A photoelectric sensor has to see light bars arrive along a fence. It mounts on the rear face of a fence post, a 30 mm square slotted profile with a vertical slot in the middle of each face: mouth 6.8 mm, taking M5 slot nuts.

Datum is the centre of an M6 button head, 10.5 mm wide and 3.3 high, which already sits on that face over the slot. The sensor's centre belongs 5 mm above it and 3 mm away from the work side. The sensor is 31 mm long, lying level, and looks out of its end toward the work. Two M3 x 25 screws, 22 mm apart, pass 17.5 mm of its body. Nothing may pass the post's work-side face, 15 mm from the slot's centre. The height must not creep when the post is knocked. Sixty a year.

A plate held by one slot screw can slide and turn. The M6 head is already in a fixed place, so I use it as a locating peg: an 11 mm hole drops over it with 0.25 mm of play all round. An M5 screw in the slot, 20 mm below, clamps the plate and stops it turning.

The material is 8 mm 6061 aluminium, laser-cut. That thickness hides the 3.3 mm head under the sensor, and gives the M3 screws 7.5 mm of thread without letting them touch the post.

The outline is 34 x 43 mm with 3 mm corners. On the work side it ends 1 mm behind the post's face, and the sensor's end lies 2.5 mm behind it, so a passing bar touches neither. Between the 11 mm hole and the nearer M3 thread there are still 2.4 mm of metal.

The part in CadQuery (millimetres):

```python
"""Sensor plate."""

import cadquery as cq

FENCE_RAIL_Z = 838
FENCE_EYE, SENSOR_PLATE_T, SENSOR_PLATE_SCREW = (-3, 843), 8, 25  # the sensor lies behind the rear post and back from the fence's face
CLEAR = {3: 3.4, 4: 4.5, 5: 5.5, 6: 6.6, 8: 9, 10: 11}

SENSOR_PITCH = 22


def make_sensor_plate():
    # Clamped in the slot of the post's rear face, and located by the M6 button head, whose height is FENCE_RAIL_Z; origin under the sensor's middle, y down
    y0, y1 = -8, SENSOR_PLATE_SCREW + 10
    return (
        cq.Workplane("XY")
        .center(0, (y0 + y1) / 2)
        .rect(34, y1 - y0)
        .extrude(SENSOR_PLATE_T)
        .edges("|Z")
        .fillet(3)
        .cut(
            cq.Workplane("XY")
            .pushPoints([(-FENCE_EYE[0], FENCE_EYE[1] - FENCE_RAIL_Z)])
            .circle(11 / 2)
            .extrude(SENSOR_PLATE_T)
        )
        .cut(
            cq.Workplane("XY")
            .pushPoints([(-FENCE_EYE[0], SENSOR_PLATE_SCREW)])
            .circle(CLEAR[5] / 2)
            .extrude(SENSOR_PLATE_T)
        )
        .cut(
            cq.Workplane("XY")
            .rarray(SENSOR_PITCH, 1, 2, 1)
            .circle(3 / 2)
            .extrude(SENSOR_PLATE_T)
        )
    )


result = make_sensor_plate()
```
